A servo motor hangs from this part behind the spindle columns of a desktop milling machine and drives a worm by a toothed belt.

Datum: the motor's axis on its flange face; y towards the worm, whose axis is 64 away.
- Motor: 40 square, pilot 30 × 2.5, two M4 screws through the flange at opposite corners of a 46 mm circle, 0.46 kg. Its leads leave on one side, and that side should be free to choose.
- Support: a machined edge 11 thick, from y = 34 to 45, with M4 threads at x = ±15, y = 39.
- The belt is tensioned by moving the motor at least 1 mm each way along y.
- Belt pull: up to 100 N, 12.5 from the flange face.
- Room: columns stand at x = ±35, and inside corners of radius 7.5 join them to the support's edge, which is flat only to x = ±27.5; a bearing cap begins at y = 51.

Two are needed a year.

Everything happens in one plane, so a flat plate does the job: 5 mm aluminium, 54 × 68.5 mm, laser-cut and tapped. It needs no tooling, and it clears the columns by 8 mm a side, the inside corners beside the support's edge by only 0.5, and the bearing cap by at least 2.5.

Stress is low. The belt pulls 10 mm off the plate's middle, which gives 1,000 N mm. The motor's weight bends the plate the other way, so I leave it out. At the pilot hole 23.6 mm of width is left, so the stress is 1,000 / (23.6 × 5² / 6) = 10 MPa.

Two slots along y give 3 mm of movement in all, 1.5 each way, for belt tension. The pilot hole is 30.4, an easy fit, because the belt's slack takes up that error.

The motor uses only two screws, but I tap all four corners M4. The motor can then be turned by a quarter to bring its leads out where they suit.

CAD program (build123d, mm):

```python
"""Z motor plate."""

import math
from build123d import *

SIDES = (-1, 1)
HANGING = (Align.CENTER, Align.CENTER, Align.MAX)
CLEAR = {3: 3.4, 4: 4.5, 5: 5.5, 6: 6.6, 8: 9}  # ISO 273 medium
TAPPED = {3: 9, 4: 11, 5: 15, 6: 14, 8: 16}  # usual depth of a blind tapped hole
CORNER_R = 2
LONG_CENTRES = 64
SHORT_CENTRES = 53
MOTOR_PCD = 46
MOTOR_HOLES = [(a * MOTOR_PCD / 2 / math.sqrt(2), b * MOTOR_PCD / 2 / math.sqrt(2)) for a, b in ((1, 1), (-1, -1), (1, -1), (-1, 1))]
PLATE_T, PLATE_BEYOND, PLATE_PILOT_D, PLATE_BOLT_X, PLATE_BOLT_DROP, TENSION = 5, 21.5, 30.4, 15, 25, 3
MOTOR_PLATES = {"Y": (66, SHORT_CENTRES - PLATE_BOLT_DROP, 8, 90), "X": (46, 26, 5.5, 0), "Z": (54, LONG_CENTRES - PLATE_BOLT_DROP, 8, 90)}  # width, motor to slots, edge beyond them, the slots' angle


def holes(places, d, depth):
    with Locations(*places):
        Cylinder(d / 2, depth, align=HANGING, mode=Mode.SUBTRACT)


def tapped(places, thread, depth=None):
    holes(places, thread, depth or TAPPED[thread])


axis = "Z"

width, reach, edge, angle = MOTOR_PLATES[axis]
with BuildPart() as piece:
    with BuildSketch():
        with Locations((0, -PLATE_BEYOND)):
            RectangleRounded(width, PLATE_BEYOND + reach + edge, CORNER_R, align=(Align.CENTER, Align.MIN))
        Circle(PLATE_PILOT_D / 2, mode=Mode.SUBTRACT)
        with Locations(*[(s * PLATE_BOLT_X, reach) for s in SIDES]):
            SlotCenterToCenter(TENSION, CLEAR[4], rotation=angle, mode=Mode.SUBTRACT)
    extrude(amount=PLATE_T)
    tapped([Pos(x, y, PLATE_T) for x, y in MOTOR_HOLES], 4, PLATE_T)

result = piece.part
```
